Racing quadcopters carry a mushroom-shaped video antenna at the tail; this is the dummy for a desk miniature.

Datum: the roof plate's upper face, at the centre of the slot; x runs aft.

- Slot: 1.8 mm in x by 4.9 mm across, right through the 2.0 mm plate. Nothing may hang below the plate. The antenna is glued into the slot.
- The plate ends at x = 1.8.
- A fin stands ahead. Its heel reaches x = -1.8 at up to 1.8 mm high, and above 6.6 mm its back lies at x = -3.3 or further forward.
- The box allows 16 mm above the plate.
- A finger may knock the top with 2 N from any side.
- Yearly need: 50, from a one-person 3D-printing workshop.

The stem is the weak place. Printed upright, its layers would part at a knock, so I print it in PLA on its side, with the beads along the stem and light support below. For that the cap and the tenon are both 4.7 mm wide and touch the bed together.

The stem is 2.2 mm across and the whole stands 9.6 mm high. Above the flared foot the lever is 8.4 mm, so 2 N gives 17 N·mm and 16 MPa. The foot flares to 3 mm and rests on the plate.

The tenon is 1.6 mm thick and 2 mm long, flush with the plate's underside. Its front is flush with the stem's, which puts the stem 0.3 mm aft of the slot's centre. The cap, 1.8 mm thick with 0.8 mm rounded edges, passes more than 1 mm behind the fin.

The model, in CadQuery:

```python
"""Antenna. The origin is on the stem's axis at the plate's upper face, 0.3 mm aft of the slot's centre. The tenon is as wide as the cap, so that both lie on the bed when it is printed on its side."""

import cadquery as cq

LEAD_IN = 0.3  # chamfer round the tenon's lower end
TOP_T = 2
ANTENNA_H = 9.6
STEM_D = 2.2
STEM_FOOT_D, STEM_FLARE_H, STEM_FLARE_R = 3, 1.2, 2.2  # root fillet
CAP_D, CAP_T, CAP_EDGE_R = 4.7, 1.8, 0.8
TENON_T = 1.6  # goes through the top plate; its ends lie flush beside the stem
TENON_X = (TENON_T - STEM_D) / 2  # from the stem's axis: flush with its front, which leaves a wall behind the slot

# Stem, flared into its foot, which stands on the top plate
stem = (
    cq.Workplane("XZ")
    .moveTo(STEM_FOOT_D / 2, 0)
    .radiusArc((STEM_D / 2, STEM_FLARE_H), STEM_FLARE_R)
    .lineTo(STEM_D / 2, ANTENNA_H)
    .lineTo(0, ANTENNA_H)
    .lineTo(0, 0)
    .close()
    .revolve(360, (0, 0), (0, 1))
)
cap = (
    cq.Workplane("XY", origin=(0, 0, ANTENNA_H - CAP_T))
    .circle(CAP_D / 2)
    .extrude(CAP_T)
    .edges("%CIRCLE")
    .fillet(CAP_EDGE_R)
)
tenon = (
    cq.Workplane("XY", origin=(TENON_X, 0, -TOP_T))
    .box(TENON_T, CAP_D, TOP_T, centered=(True, True, False))
    .faces("<Z")
    .edges()
    .chamfer(LEAD_IN)
)

result = stem.union(cap).union(tenon)
```
